On a pocket compass, this ring holds the window down and frames the face; the owner takes it off by hand for cleaning. Measured down from the window's top face, the window is 32 mm across, the case rim lies at 0.4 mm and the case's M34 × 0.35 male thread runs from there to 2.4 mm, while the window itself may lie 0.3 mm higher or lower against the case. The scale under the window reaches a radius of 13.7 mm and must stay in view, fittings on the case wall start 2.5 mm down, the whole compass may be 40 mm wide, and 20,000 are needed a year for life in a pocket among keys.

The ring has to clamp glass, not bottom on the case, and must turn by finger grip. It is turned from brass C360 tube, which cuts cleanly and wastes little.

The opening is 29.2 mm, which shows the whole scale and laps the window by 1.4 mm a side. The skirt reaches 2.1 mm down, clear of the fittings. Its thread is only 0.9 mm long, 2.6 turns, because a 1 mm relief between thread and lip gives the threading tool room to run out and takes the case rim when the window lies low. A plain mouth, 34.2 mm across and 0.2 mm deep, passes over the end of the case's thread.

Outside it is 35 mm across, which leaves 0.5 mm of skirt. So the grip is a faint knurl of 220 flutes, only 0.05 mm deep. The crown is rounded at 0.9 mm, and a 40° slope leads down to the glass.

The model, in CadQuery:

```python
"""Bezel, crown up, with the skirt's open end at z = 0. The window's top face meets the lip at z = SKIRT_L."""

from math import radians, sqrt, tan
import cadquery as cq

CASE_D = 34
BEZEL_D, BEZEL_H, OPENING_D = 35, 3.7, 29.2
CROWN_R, SKIRT_EDGE = 0.9, 0.2
LIP_LAND, LIP_SLOPE = 0.2, 40
SKIRT_L = 2.1
MOUTH_D, MOUTH_L = 34.2, 0.2  # plain, so that the skirt passes over the end of the case's thread
KNURLS, KNURL_L, KNURL_R, KNURL_DEPTH = 220, 1.6, 0.4, 0.05


def bezel_section():
    slope_top = OPENING_D / 2 + (BEZEL_H - SKIRT_L - LIP_LAND) / tan(radians(LIP_SLOPE))
    points = [
        (MOUTH_D / 2, 0),
        (BEZEL_D / 2 - SKIRT_EDGE, 0),
        (BEZEL_D / 2, SKIRT_EDGE),
        (BEZEL_D / 2, BEZEL_H),
        (slope_top, BEZEL_H),
        (OPENING_D / 2, SKIRT_L + LIP_LAND),
        (OPENING_D / 2, SKIRT_L),
        (CASE_D / 2, SKIRT_L),
        (CASE_D / 2, MOUTH_L),
        (MOUTH_D / 2, MOUTH_L - (MOUTH_D - CASE_D) / 2),
    ]
    return cq.Sketch().polygon(points + points[:1]).vertices(">Y").fillet(CROWN_R).reset()


bezel = (
    cq.Workplane("XZ")
    .placeSketch(bezel_section())
    .revolve(360, (0, 0, 0), (0, 1, 0))
)

# straight knurl, polished down
# each cutter is a segment of a circle, closed just outside the bezel so that neighbours stay apart
chord_x = KNURL_DEPTH - KNURL_R + 0.02
chord_y = sqrt(KNURL_R**2 - chord_x**2)
groove = (
    cq.Workplane("XY")
    .moveTo(chord_x, -chord_y)
    .threePointArc((-KNURL_R, 0), (chord_x, chord_y))
    .close()
    .extrude(KNURL_L)
    .val()
)
knurl = (
    cq.Workplane("XY")
    .polarArray(BEZEL_D / 2 - KNURL_DEPTH + KNURL_R, 0, 360, KNURLS)
    .eachpoint(lambda loc: groove.moved(loc))
)

result = bezel.cut(knurl)
```
